- Two short struts hang under the middle crossmember of a field carrier. One design should serve both places.
- Datum: the crossmember's underside. The crossmember is a 50 mm square tube with 3 mm walls and corners rounded to 6 mm.
- Place one joins it to a level foot plate, 70 mm wide and 8 mm thick, whose top lies 56 mm below the datum. When a wheel is blocked, the rear axle's carrier pulls this plate down with up to 5 kN and back with up to 9 kN. Both ends are closed by their neighbours.
- Place two holds a steering actuator's two level lugs, each 8 mm thick and 38 mm wide, on its rear face. They lie 7 to 15 mm and 43 to 51 mm below the datum.
- The actuator can load the lugs with 6 kN fore and aft, centred 29 mm below the datum.
- Outdoors, above crop and mud.
- 60 pieces a year, two per machine.

The axle's backward pull sets the strength: 9 kN at the foot plate's underside, 64 mm down, is 580 N m. A 50 × 50 × 3 tube in S355 has a section modulus of about 7.8 cm³, so it bends at 74 MPa. The downward pull, 5 kN on 5.4 cm², adds 9 MPa, which makes 83 MPa against a yield strength of 355. The steering strut, with 6 kN at 29 mm, sees less than a third of that. The tube matches the crossmember's width, and its rear face is flat over 38 mm, just the width of the lugs, which are welded along their upper and lower sides.

Two square saw cuts make the piece, 56 mm long. That fills the gap between the crossmember's flat underside and the foot plate exactly. In the other place it leaves 5 mm below the lower lug for a weld. At the top, the front and rear walls, which carry the bending, stand under the crossmember's rounded corners. The gap there widens from 0.8 mm at the wall's inside to 6 mm at its outside, and the weld has to fill it.

Between crossmember and foot plate the tube becomes a closed chamber. A half-round notch in the lower edge of one side wall, 10 mm wide and 5 mm high, lets hot air out during welding and coating, and water at any time. The steering strut is open below and doesn't need the notch, but keeping it makes the two pieces the same.

The notch lies right on the foot plate because a hole higher up can't drain the closed chamber: with a 5 mm hole 20 mm from the lower end, water would stand 17.5 mm deep and rust the tube from inside. The weld to the foot plate must stop at each side of the notch and leave it open. This takes 10 mm from the 76 mm of weld along the flats of the two side walls. With a throat of only 2 mm, the other 66 mm carry the 9 kN at 68 MPa. Powder hardly reaches the inside, so the steel there can still rust lightly, but no water stands on it.

The part in CadQuery (millimetres):

```python
"""Spine hanger: the strut under the middle crossmember.

z runs up from the strut's lower end, so the crossmember's underside lies at z = 56; x points right and y forward.
"""

import cadquery as cq

DECK_TOP = 778
PLY = 12
FRAME_TOP = DECK_TOP - PLY
TUBE = 50  # square tubes of the frame
FRAME_LOW = FRAME_TOP - TUBE
SPINE_Z = 627
PLATE_T = 8
WALL = 3
LENGTH = FRAME_LOW - SPINE_Z - TUBE / 2 - PLATE_T


def bar(w, r):
    """Square bar along z with rounded corners."""
    return cq.Workplane("XY").rect(w, w).extrude(LENGTH).edges("|Z").fillet(r)


# Cold-formed tube along z
part = bar(TUBE, 2 * WALL).cut(bar(TUBE - 2 * WALL, WALL))

# vent and drain: a half-round notch on the foot plate, which the weld leaves open
notch = cq.Workplane("YZ", origin=(-TUBE / 2, 0, 0)).circle(10 / 2).extrude(6)

result = part.cut(notch)
```
